Two 6902 ball bearings (15 x 28 x 7) sit side by side on a 15 mm wheel axle, with their facing sides 2 mm apart. This part keeps their inner rings at that distance and turns with them. The rings' flat faces run from 15.6 to 19.2 mm diameter, with the bearings' seals just outside; a fixed ring of 25 mm bore surrounds the gap and keeps the outer rings 2 mm apart too. An M5 wheel screw clamps the whole stack with up to 4.5 kN. The place is dry, behind a shaft seal. We need 480 a year.

The part is a plain ring in pure compression, so I turn it from 6061-T6 bar, part it off 0.1 mm over length and lap both faces flat, to 2.00 to 2.02 mm. It goes in with a fixed ring that is no longer than itself: if it were shorter by more than the bearings' small end play, the wheel screw would press the inner rings together and load the balls.

A bore of 15.1 slides over the journal without locating on it. The outside is 18: that stays within the inner rings' 19.2 faces, so the spacer can't rub on the seals, and it leaves 3.5 mm all round to the fixed ring.

It touches the bearings between 15.6 and 18 mm, an area of 63 mm². The clamp load of 4.5 kN gives 71 MPa there, about a quarter of the alloy's yield strength, so steel would gain nothing.

The model, in build123d:

```python
"""Inner spacer."""

from build123d import *

BEARING_BORE = 15
SPACER_L = 2
ABUTMENT_D = 18
INNER_SPACER = (BEARING_BORE + 0.1, ABUTMENT_D)


def turned(*corners):
    """A turned piece from its half section, given as (diameter, z)."""
    with BuildPart() as piece:
        with BuildSketch(Plane.XZ):
            Polygon(*[(d / 2, z) for d, z in corners], align=None)
        revolve(axis=Axis.Z)
    return piece.part


def ring(bore, outside, low, high):
    return turned((bore, low), (outside, low), (outside, high), (bore, high))


result = ring(*INNER_SPACER, 0, SPACER_L)
```
